This is the outside shell of an insulated cabinet door. Take the hinge-side edge face as x = 0, mid-height as y = 0 and the front face as z = 0, with z toward the cabinet.

Hinge leaves seat on x = 0 with M5 screws at y = ±241, ±271 and ±301. A latch seats on the opposite edge, x = 578, and its two M5 screws enter at y = -15 and +49. One M4 screw enters each of the top and bottom edges at x = 539. All of these lie at z = 16.5.

A separate inner shell closes the back at z = 29, with 25 mm insulation board between. Behind the hinge edge stand a 3 mm aluminium angle and then the inner shell's flange, whose M5 rivet nuts take the six hinge screws. Vertical room is 704 mm, shared with a gap to the next door.

The latch magnet pulls with 130 N. The door is wiped down daily and knocked by trolleys. Threads must be reachable from outside only. Volume is 5,000 a year.

The shell has to give four firm edges for screws and one smooth face to wipe. A tray folded from 1.52 mm aluminium 5052 does both. It is laser cut, so the holes cost little extra, and the corners are welded shut after folding.

It measures 578 x 692 mm, which leaves 12 mm between neighbouring doors. The four flanges rise to 29 mm, level with the inner shell's back. Two skins of 1.52 mm then leave 26 mm for the 25 mm board.

The hinge edge has 5.5 mm clearance holes, so its six screws pass through and can clamp whatever lies behind. On the latch edge and at top and bottom the thin sheet would hold barely two turns of thread. Those holes are sized for pressed-in clinch nuts, M5 and M4, which sit inside and need no reaching once the door is closed.

The model, in OpenSCAD:

```openscad
// Door pan. x runs from mid-width, with the hinge edge at -289; y runs up from the lower edge, z from the front face toward the cabinet.

$fn = 96;

SHEET = 1.52;
BEND_R = 2;
CORNER_GAP = 0.25;
M5_CLEAR = 5.5;
CLINCH_HOLE_M4 = 5.4;
CLINCH_HOLE_M5 = 6.4;
SIDES = [-1, 1];
DOOR_W = 578;
DOOR_H = 692;
DOOR_FRONT = 39;
DOOR_BACK = 10;
EDGE_Y = 22.5;  // screws in the door's edges, before the jamb
LINER_SCREW_X = -250;  // in the upper and the lower edge; counted toward the hinge edge, so the hole lies at x = 250
HINGE_SCREW_PITCH = 30;
HINGE_FROM_END = 75;
HINGE_ZS = [HINGE_FROM_END, DOOR_H - HINGE_FROM_END];
HINGE_SCREW_ZS = [for (z = HINGE_ZS, k = [-1, 0, 1]) z + k * HINGE_SCREW_PITCH];
LATCH_Z = 309;
LATCH_SCREW_YS = [22, 86];

DOOR_T = DOOR_FRONT - DOOR_BACK;
HINGE_EDGE = HINGE_SCREW_ZS;
LATCH_EDGE = [for (y = LATCH_SCREW_YS) LATCH_Z + y];
EPS = 0.01;

// Section of a sheet bent up at a and b, with its outer face on the x axis.
module channel(a, b, high, t = SHEET) {
    inner = BEND_R;
    r = inner + t;

    module trough(radius, top) {
        hull() {
            for (x = [a + r, b - r])
                translate([x, r]) circle(r = radius);
            translate([a + r - radius, r])
                square([b - a - 2 * (r - radius), top - r]);
        }
    }

    difference() {
        trough(r, high);
        trough(inner, high + EPS);
    }
}

// A sheet on z = 0 with four edges folded up to this height; the side flanges lap the corners.
module pan(width, length, high, t = SHEET) {
    // the corners are drawn as they leave the brake, and are then shut by welding
    r = BEND_R + t;
    x = width / 2;
    end_width = width - 2 * t - 2 * CORNER_GAP;

    union() {
        // across
        translate([0, length - r, 0])
            rotate([90, 0, 0])
                linear_extrude(height = length - 2 * r)
                    channel(-x, x, high, t);
        // along
        rotate([90, 0, 90])
            linear_extrude(height = 2 * (x - r), center = true)
                channel(0, length, high, t);
        // side flanges
        for (s = SIDES)
            translate([s * (x - t / 2) - t / 2, 0, r])
                cube([t, length, high - r]);
        // end flanges
        for (y = [0, length - t])
            translate([-end_width / 2, y, r])
                cube([end_width, t, high - r]);
    }
}

// Cutters for holes in a wall that lies on the xy plane.
module holes(points, d, deep = 6) {
    for (p = points)
        translate(p) cylinder(h = 2 * deep, d = d, center = true);
}

module door() {
    z = DOOR_FRONT - EDGE_Y;
    difference() {
        pan(DOOR_W, DOOR_H, DOOR_T);
        translate([-DOOR_W / 2, 0, 0])
            rotate([90, 0, 90])
                holes([for (y = HINGE_EDGE) [y, z]], M5_CLEAR);
        translate([DOOR_W / 2, 0, 0])
            rotate([90, 0, 90])
                holes([for (y = LATCH_EDGE) [y, z]], CLINCH_HOLE_M5);
        rotate([90, 0, 0])
            holes([[-LINER_SCREW_X, z]], CLINCH_HOLE_M4, DOOR_H + EPS);
    }
}

door();
```
